A tracked robot of 35 kg has a tensioned wheel outside each side plate at its tail, and one cross member must hold the two wheel axles in line while they slide together. The plates' inner faces are 300 mm apart, and the member moves 24 mm fore and aft between them without binding. Each axle ends in an M10 stud 14.8 mm long, whose first 3 mm below its 16 mm seat are plain and 10 mm thick; the seat must land on the member's end. A wheel load of up to 1.3 kN acts 35 mm beyond each end. A fixed sheet begins 15 mm ahead of the axis at its foremost place. The robot tends to tip forward, so weight here is welcome. It works indoors in dust. One is needed a year.

Weight is wanted at the tail, so this is steel: 24 mm bar comes to about 1 kg, where aluminium would give 0.36 kg. It stays 3 mm clear of the sheet ahead.

If the rod alone carried the wheel load, it would bend with 1.3 kN × 35 mm = 46 N m. Through the threaded section that is 35 MPa, so strength doesn't set the diameter.

The length is 299.6 mm, which leaves 0.2 mm at each plate for sliding. Drawn C45 bar needs no turning outside; the lathe only faces, chamfers, drills and taps the ends. Each M10 thread reaches 18 mm deep, beyond the stud's end. A counterbore of 10.5 × 4 mm swallows the stud's plain part, which is 3 mm long. A counterbore of only 3 mm would have no margin: with 0.1 mm of error on each, the axle's seat could stop 0.2 mm short of the end face, and the M10 stud would then bend alone. At 4 mm the same errors leave 0.8 mm to spare, and the stud still has 10.8 mm of thread. Zinc plating keeps off rust.

The model, in FreeCAD:

```python
"""Tail rod."""

import FreeCAD as App
import Part
from FreeCAD import Vector

COARSE = {2: 0.4, 3: 0.5, 4: 0.7, 5: 0.8, 6: 1, 8: 1.25, 10: 1.5}  # ISO metric pitches
LEAD_IN = 0.4  # chamfer on turned edges
SIDES = (1, -1)  # right, left

INSIDE = 150
TAIL_ROD_D = 24
ROD_THREAD = 18
TAIL_RUN_OUT = (10.5, 4)  # counterbore, 1 mm deeper than the stud's plain part is long, so that the axle's seat lands on the end face
SLIDE_PLAY = 0.2  # at each face of a side frame, in whose slot the tail axle slides


def drilled(piece, places, d, deep):
    return piece.cut([Part.makeCylinder(d / 2, deep, point, way) for point, way in places])


def tapped(piece, places, m, deep):
    """Blind threads, drilled three pitches deeper."""
    piece = drilled(piece, places, m, deep)
    return drilled(piece, places, m - COARSE[m], deep + 3 * COARSE[m])


def rod(d, length):
    piece = Part.makeCylinder(d / 2, length, Vector(0, 0, -length / 2))
    return piece.makeChamfer(LEAD_IN, [e for e in piece.Edges if isinstance(e.Curve, Part.Circle)])


def make_tail_rod():
    end = INSIDE - SLIDE_PLAY
    places = [(Vector(0, 0, side * end), Vector(0, 0, -side)) for side in SIDES]
    piece = rod(TAIL_ROD_D, 2 * end)
    piece = tapped(piece, places, 10, ROD_THREAD)
    return drilled(piece, places, *TAIL_RUN_OUT).removeSplitter()


result = make_tail_rod()
Part.show(result)
```
